A camera drone's body ends in a cap that holds two obstacle cameras and roofs over the hanging main camera. Take x forward, y left and z up from the ground midway between the rotors. The cap meets the frame at x 122, where two 1.5 mm tabs at y ±12, z 89 take 1.7 x 6 mm thread-forming screws from behind. The top cover's tongue lies in its upper side and narrows from 69 mm wide at x 125 to 10 mm at x 139.4. Each obstacle camera weighs 2.2 g and looks out level at 45 degrees from x 133.6, y ±30, z 90.5. It has a 15 mm flange and a 7 mm barrel, 6 mm long, with flats 6 mm apart above and below, and is glued in. Below the cap, the main camera needs free room under a line from x 122, z 81.3 to x 150, z 85.5. The cap sees knocks and dust, and 20,000 are needed a year.

The cap is a light shell that takes knocks, so tough PC-ABS with a 1.2 mm wall suits it, moulded and pulled straight forward.

The two cameras are the difficulty, because they look out at 45 degrees to that pull. Round bores along their axes would need two slides. Instead I core each bore from behind, along the pull, as a slot that is about 6.2 mm wide and high at the wall. The barrel goes in slanting, and the slot's floor and roof fit its two flats, which keeps the picture upright. A flat facet outside, square to the view, seats the flange, and the wall is 1.5 mm thick behind it.

Two bosses, 4.4 mm at the root, run back to x 122 and take thread-forming screws through the frame's tabs, so the front stays free of screw heads. The notch for the cover's tongue has 0.1 mm of gap all round, and the underside follows the main camera's line.

The part in build123d (millimetres):

```python
"""Nose cap."""

import math
from bisect import bisect
from functools import cache
from itertools import accumulate
from build123d import *

CUT = Mode.SUBTRACT
LEFT, RIGHT = SIDES = (1, -1)
UP = (0, 0, 1)
WALL = 1.2
SEAM = 0.1
LEAST = 0.6
TAP_PILOT = 1.35
BOSS = 4
BODY = [
    (-41, 98.5, 20, 96.5, 28, 89, 26.7, 79, 27, 39.5, 20.5, 33),
    (-18, 100, 21.5, 98, 29, 88.4, 26.7, 79, 27, 39.5, 20.5, 33),
    (10, 102, 22.5, 99.5, 29.5, 85, 26.7, 79, 27, 39.5, 20.5, 33),
    (44, 103.5, 23.5, 101, 31, 82.9, 26.7, 78, 27, 39.5, 20.5, 33),
    (56, 104, 24.5, 101.5, 33, 82.7, 27, 77.5, 27, 39.5, 20.5, 31),
    (73, 104.5, 35.5, 101, 38.5, 82.1, 27.5, 75.5, 27, 39.5, 20, 31),
    (84, 104.5, 36, 101.5, 39, 82.5, 28, 75.5, 27.3, 39.5, 19, 33),
    (104, 104, 36, 101.5, 39, 83.9, 31, 77, 30.5, 39.5, 20, 34),
    (122, 102, 35.5, 100.5, 39, 86.1, 35, 80.5, 30, 39.5, 20, 34),
    (128, 101, 35, 100, 38, 87, 34.5, 81, 29, 39.5, 19, 34),
    (134, 99.5, 30.5, 99, 32.5, 88, 30, 81.5, 25, 39.5, 16, 34),
    (141, 97.5, 21.5, 97.5, 24.5, 88.5, 21, 82.5, 18, 39.5, 11, 34),
    (145, 95, 15.5, 94.5, 18, 89, 16, 84, 13, 39.5, 8, 34),
    (146.5, 93, 8, 92.5, 11, 89, 9, 85, 8, 39.5, 5, 34),
]
BODY_BLENDS = (14, 2.5, 2, 2, 2.5, 3)
MOUTH = [(75, 25), (102, 72), (108, 79), (122, 81.3), (150, 85.5)]  # side line of the gimbal's bay and the nose's underside
NOSE_SEAM = 122
TONGUE = [(NOSE_SEAM - 2, 34.5), (125, 34.5), (138.5, 18), (139.4, 5)]  # the top cover where it runs on over the nose
NOSE_EYE = (133.6, 30, 90.5)
EYE_BARREL = (7, 6)
NOSE_SCREW = (NOSE_SEAM, 12, 89)


def on(z=0, x=0, y=0):
    return Plane((x, y, z))


def side_view(y=0):
    """Sketches of (x, z) that grow toward -y."""
    return Plane((0, y, 0), x_dir=(1, 0, 0), z_dir=(0, -1, 0))


def end_view(x=0):
    """Sketches of (y, z) that grow toward +x."""
    return Plane((x, 0, 0), x_dir=(0, 1, 0), z_dir=(1, 0, 0))


def flip(v, side):
    x, y, z = v
    return Vector(x, y * side, z)


def sided(plane, side):
    return Plane(flip(plane.origin, side), x_dir=flip(plane.x_dir, side), z_dir=flip(plane.z_dir, side))


def both(half):
    """A whole outline from its left half."""
    return [*half, *((p[0], -p[1], *p[2:]) for p in half[::-1] if p[1])]


def twin(part):
    return [part, part.mirror(Plane.XZ)]


def twins(parts):
    return [one for part in parts for one in twin(part)]


def tan(angle):
    return math.tan(math.radians(angle))


def shape(points, plane=Plane.XY, r=0):
    """A face from its corners (u, v) or (u, v, radius)."""
    if sum(a[0] * b[1] - b[0] * a[1] for a, b in zip(points, points[1:] + points[:1])) < 0:
        points = points[::-1]
    corners, ends, edges = [Vector(p[0], p[1]) for p in points], [], []
    for k, here in enumerate(corners):
        back, ahead = ((corners[i % len(corners)] - here).normalized() for i in (k - 1, k + 1))
        radius, half = (points[k][2] if len(points[k]) > 2 else r), math.radians(back.get_angle(ahead) / 2)
        run = radius / math.tan(half) if half < 1.56 else 0
        ends.append((here + back * run, here + ahead * run))
        if run:
            edges.append(Edge.make_three_point_arc(ends[-1][0], here + (back + ahead).normalized() * (radius / math.sin(half) - radius), ends[-1][1]))
    edges += [Edge.make_line(a[1], b[0]) for a, b in zip(ends, ends[1:] + ends[:1]) if (a[1] - b[0]).length > 1e-6]
    face = Face(Wire(edges))
    return plane * (face if face.normal_at().Z > 0 else -face)


def post(d, at, height, way=UP, draft=0):
    """A round boss, pin or hole that narrows by its draft."""
    plane = Plane(at, z_dir=way)
    return Solid.make_cone(d / 2, d / 2 - height * tan(draft), height, plane) if draft else Solid.make_cylinder(d / 2, height, plane)


def pilot(at, depth, way=UP):
    """The cored hole for a thread-forming screw."""
    return post(TAP_PILOT + 0.05, at, depth, way, LEAST)


def block(x0, x1, y0, y1, z0, z1):
    return Solid.make_box(abs(x1 - x0), abs(y1 - y0), abs(z1 - z0), Plane((min(x0, x1), min(y0, y1), min(z0, z1))))


def ruled(*faces):
    return Solid.make_loft([face.outer_wire() for face in faces], ruled=True)


def tapered(points, plane, height, draft=LEAST, r=0):
    """An outline drawn out along its plane's normal between two sections, the far one smaller by the draft."""
    turn_of = sum(a[0] * b[1] - b[0] * a[1] for a, b in zip(points, points[1:] + points[:1]))
    return ruled(shape(points, plane, r), shape(inset(points, math.copysign(1, turn_of) * abs(height) * tan(draft)), plane.offset(height), r))


def corners(u0, u1, v0, v1):
    return [(u0, v0), (u1, v0), (u1, v1), (u0, v1)]


def across(points, half=60):
    """A side outline (x, z), run right across the body."""
    return Solid.extrude(shape(points, side_view(half)), (0, -2 * half, 0))


def inset(points, d):
    """An anticlockwise outline, d smaller all round."""
    corners, out = [Vector(*p) for p in points], []
    for k, here in enumerate(corners):
        a, b = (here - corners[k - 1]).normalized(), (corners[(k + 1) % len(corners)] - here).normalized()
        moved = here + Vector(-a.Y - b.Y, a.X + b.X) * (d / (1 + a.dot(b)))
        out.append((moved.X, moved.Y))
    return out


def blended(points, blends, plane):
    """A loft's section: straight sides whose corners blend over the given lengths."""
    corners, ends, edges = [plane.from_local_coords(p) for p in points], [], []
    for k, (here, blend) in enumerate(zip(corners, blends)):
        ends.append([here + (to := corners[i % len(corners)] - here) * min(blend / to.length, 0.62 if blend > 8 else 0.34) for i in (k - 1, k + 1)])
    for k, here in enumerate(corners):
        edges += [Edge.make_bezier(ends[k][0], here, ends[k][1])] if blends[k] else []
        edges.append(Edge.make_line(ends[k][1], ends[(k + 1) % len(corners)][0]))
    return Wire(edges)


def even(rows, count):
    """Rows at even steps, on curves that pass through the given ones and never overshoot them."""
    steps = [math.hypot(b[0] - a[0], max(abs(v - u) for u, v in zip(a[1:], b[1:]))) for a, b in zip(rows, rows[1:])]
    rates = [[(v - u) / h for u, v in zip(a, b)] for a, b, h in zip(rows, rows[1:], steps)]
    slopes = [rates[0], *([2 * p * q / (p + q) if p * q > 0 else 0 for p, q in zip(a, b)] for a, b in zip(rates, rates[1:])), rates[-1]]
    run, out = [0, *accumulate(steps)], []
    for s in (run[-1] * i / (count - 1) for i in range(count)):
        k = min(bisect(run, s), len(steps)) - 1
        t, h = (s - run[k]) / steps[k], steps[k]
        out.append([(1 + 2 * t) * (1 - t) ** 2 * a + t * (1 - t) ** 2 * h * p + t * t * (3 - 2 * t) * b + t * t * (t - 1) * h * q
                    for a, b, p, q in zip(rows[k], rows[k + 1], slopes[k], slopes[k + 1])])
    return out


def hull_section(row, blends, wall):
    x, crown, *rest = row
    half = list(zip(rest[::2], rest[1::2]))
    points = [(0, crown + 0.3 * (crown - half[0][1])), *((-y, z) for y, z in half), *half[::-1]]
    return blended(inset(points, wall), [*blends, *blends[:0:-1]], end_view(x))


def eye(at, side=LEFT):
    """A corner camera's seat: it looks out along the diagonal."""
    return sided(Plane(at, x_dir=UP, z_dir=(math.copysign(1, at[0]), 1, 0)), side)


@cache
def skin(wall=0):
    """The body's outside, or the room that lies wall inside it."""
    rows = [(r[0] - wall * min(max(r[0] - NOSE_SEAM, 0) / 20, 1) + wall * 0.5 * (50 < r[0] < 80) - wall * (r is BODY[0]), *r[1:]) for r in BODY]
    return Solid.make_loft([hull_section(row, BODY_BLENDS, wall) for row in even(rows, 40)])


def under_nose(lift=0):
    line = [(x - lift * (z < 79), z + lift * (z >= 79)) for x, z in MOUTH]
    return across([*line, (160, line[-1][1]), (160, MOUTH[0][1])])


def tongue(gap):
    return Solid.extrude(shape(inset(both(TONGUE)[::-1], -gap), on(95.5 - gap), 0), (0, 0, 15))


def nose_facets(depth=0):
    return twin(eye(NOSE_EYE) * block(-15, 15, -15, 15, -depth, 12))


def nose_room(wall=WALL):
    return skin(wall).cut(under_nose(wall), *nose_facets(1.25 * wall))


def nose_eye_bore():
    """Cored from behind; a camera's barrel goes in slanting, and its flats and sides just fit."""
    _, y, z = NOSE_EYE
    half = EYE_BARREL[1] / 2 + 0.15
    return tapered(corners(y - 0.55 - half - 0.05, y - 0.55 + half + 0.05, z - half, z + half), end_view(NOSE_SEAM + 3), 16, r=1.6)


_, y, z = NOSE_SCREW
with BuildPart() as cap:
    add(skin() & block(NOSE_SEAM, 160, -50, 50, 70, 110))
    add([under_nose(), *nose_facets(), tongue(SEAM)], mode=CUT)
    add(nose_room(), mode=CUT)
    add(Compound(twin(post(BOSS + 0.4, (NOSE_SEAM + 24, y, z), 24, (-1, 0, 0), LEAST))) & skin(WALL / 2))
    add(twins([pilot(NOSE_SCREW, 5.5, (1, 0, 0)), nose_eye_bore()]), mode=CUT)

result = cap.part
```
